Three leads leave a drone's arm tube and enter its motor pod through a window. Both openings must be closed against rain and dust (IP64). Datum: the tube's end, on its axis.

- Tube: 37 mm bore, 39.9 mm outside.
- The pod's wall begins 2 mm beyond the tube and is 2.5 mm thick.
- Its window runs from 8 mm below the axis to 9 mm above. It is 24 mm wide at the bottom and narrows by 2° a side. The bottom is open, and a foam gasket closes it there.
- Leads: two of 4.4 mm, 3.6 mm either side of the axis, and one of 2.2 mm, 5 mm above it.
- The leads must be able to slide when the pod is opened.
- The piece is threaded on the leads before they go down the tube.
- Rain, -10 to 60 °C near a warm motor; 9,000 a year.

One rubber plug can close the tube and the window together, since they are only 2 mm apart. EPDM stands weather and warmth, and pressing it in a two-part mould suits the simple shape.

A hollow skirt 4 mm long enters the tube. It is 37.8 mm across for the 37 mm bore, so it presses outward all round. The flange between tube and pod is 2.4 mm thick for a 2 mm gap, and seals as the pod is pushed home.

The nose fills the window, 0.4 mm oversize at the sides and top. It passes through the 2.5 mm wall and stands out a little behind it. Its underside is flat and level with the window's open edge, so the pod's gasket runs across it without a step.

The three holes are 0.2 mm smaller than their leads: tight enough to keep out spray, loose enough for the leads to slide.

The part in FreeCAD (millimetres):

```python
"""Pod grommet. Plugs the outer tube and the window of the pod's neck; the leads slide in it. z = 0 is the tube's end, and -x is up"""

import math
import FreeCAD as App
import Part
from FreeCAD import Vector

DRAFT = 1
FINE_DRAFT = 0.6  # ribs, bosses and cores
SOCKET_D = 40
TUBE_D = SOCKET_D - 0.1
TUBE_BORE = 37
POD_WALL = 2.5
POD_BOTTOM = -8
NECK_END = -52
POD_TUBE_END = NECK_END - 2
WINDOW_W, WINDOW_TOP, WINDOW_DRAFT = 24, 9, 2  # way for the leads through the neck
XT60_PITCH = 7.2
ARM_LEAD_D = 4.4
SIGNAL_LEAD_D = 2.2
XT60_POLES = (XT60_PITCH / 2, -XT60_PITCH / 2)  # plus and minus, either side of the axis, at the pitch of their plug
POD_LEADS = [*[(pole, 0) for pole in XT60_POLES], (0, 5)]  # plus, minus and signal: each one's place across the tube, and its height above the axis
LEAD_SIZES = (ARM_LEAD_D, ARM_LEAD_D, SIGNAL_LEAD_D)
GROMMET_SKIRT = 4
GROMMET_GRIP = 0.4


def lean(height, draft=FINE_DRAFT):
    """How far a drafted wall leans over its height."""
    return abs(height) * math.tan(math.radians(draft))


def half_section(*points):
    """A closed outline in the XZ plane, to be revolved: (r, z) about Z, or (x, r) about X."""
    corners = [Vector(x, 0, z) for x, z in points]
    return Part.Face(Part.makePolygon(corners + corners[:1]))


rim, skirt, flange = TUBE_D / 2 - 0.1, TUBE_BORE / 2 + GROMMET_GRIP, NECK_END - POD_TUBE_END + GROMMET_GRIP
nose, foot = flange + POD_WALL + 0.6, WINDOW_W / 2 + GROMMET_GRIP
top = foot - lean(WINDOW_TOP - POD_BOTTOM, WINDOW_DRAFT)


def window_outline(z, inset):
    """The window's outline at height z, with every side moved in by inset."""
    x_foot, x_top = -POD_BOTTOM, -WINDOW_TOP - GROMMET_GRIP
    slope = (foot - top) / (x_foot - x_top)
    side = inset * math.hypot(1, slope)
    y_foot = foot - slope * inset - side
    y_top = top + slope * inset - side
    x_foot, x_top = x_foot - inset, x_top + inset
    corners = [Vector(x_foot, -y_foot, z), Vector(x_foot, y_foot, z), Vector(x_top, y_top, z), Vector(x_top, -y_top, z)]
    return Part.makePolygon(corners + corners[:1])


grommet = half_section((0, flange), (rim, flange), (rim, 0), (skirt, 0), (skirt, 1 - GROMMET_SKIRT), (skirt - 0.8, -GROMMET_SKIRT), (skirt - 2.8, -GROMMET_SKIRT), (skirt - 3, 0), (0, 0)).revolve(Vector(0, 0, 0), Vector(0, 0, 1), 360)
plug = Part.makeLoft([window_outline(flange, 0), window_outline(nose, lean(nose - flange, DRAFT))], True, True)
grommet = grommet.fuse(plug).removeSplitter()
for (y, z), diameter in zip(POD_LEADS, LEAD_SIZES):
    grommet = grommet.cut(Part.makeCylinder(diameter / 2 - 0.1, nose, Vector(-z, y, 0)))

result = grommet.removeSplitter()
Part.show(result)
```
